The last few degrees of a heavy lid's swing are braked by a small hydraulic shock absorber. Design its holder.

It is fixed to a round steel carrier of 180 diameter, whose upright axis is the datum. The absorber lies level and at right angles to a radius, its own axis 130 from the datum. Its body is threaded M20 × 1.5 from 10 to 90 beyond that radius line. It must be adjustable along its axis and is locked by one nut.

An arm turns just above: its underside is 19 above the absorber's axis. The absorber takes 40 J over 20 mm, so count on 2 kN along its axis. The place is open to dust and some grease. One per furnace, 40 furnaces a year.

A single flat plate does it, standing across the absorber's axis with an M20 × 1.5 hole. The thread gives the adjustment, and the nut locks against the plate.

The plate is 32 high, so its top stays 3 below the turning arm. It starts 30 beyond the radius line, where the carrier's surface is 85 from the datum. The absorber therefore acts 45 out from the weld. At 12 thick the stress is 2,000 × 45 / (32 × 12² / 6) = 117 MPa. S355 leaves a factor of three for the shocks.

Above and below the thread 6 remains, and 10 at the outer end.

The plate is profile-cut, then drilled and tapped. Its inner edge is square: on the round carrier it touches along one side, the one nearer the radius line, and opens to about 5 on the other. That groove is only some 24° wide, too narrow to fuse to its root, and the absorber's push puts the touching side in tension. So the plate is welded on both sides: the groove is filled, and a fillet of 5 throat runs along the touching side. The fillet carries 2,000 × 45 / 12 = 7,500 N on 32 × 5 mm², which is 47 MPa.

The part in CadQuery (millimetres):

```python
"""Absorber bracket.

The origin is on the absorber's axis, in the plate's face nearer the radius line.
x points outward, parallel to the radius line, y is upright, z runs along the absorber, away from the radius line.
"""

from math import sqrt
import cadquery as cq

SEAT_D = 180
CHEEK_T = 12
ABSORBER_R = 130
ABSORBER_BRACKET_V = 30
ABSORBER_BRACKET_H = 32
ABSORBER_D = 20


def leg(r, v):
    """How far a circle of radius r reaches at v from its middle."""
    return sqrt(r * r - v * v)


x_min = leg(SEAT_D / 2, ABSORBER_BRACKET_V) - ABSORBER_R

result = (
    cq.Workplane("XY", origin=(x_min, 0, 0))
    .box(ABSORBER_D - x_min, ABSORBER_BRACKET_H, CHEEK_T, centered=(False, True, False))
    .faces(">Z")
    .workplane(origin=(0, 0, 0))
    .hole(ABSORBER_D)
)
```
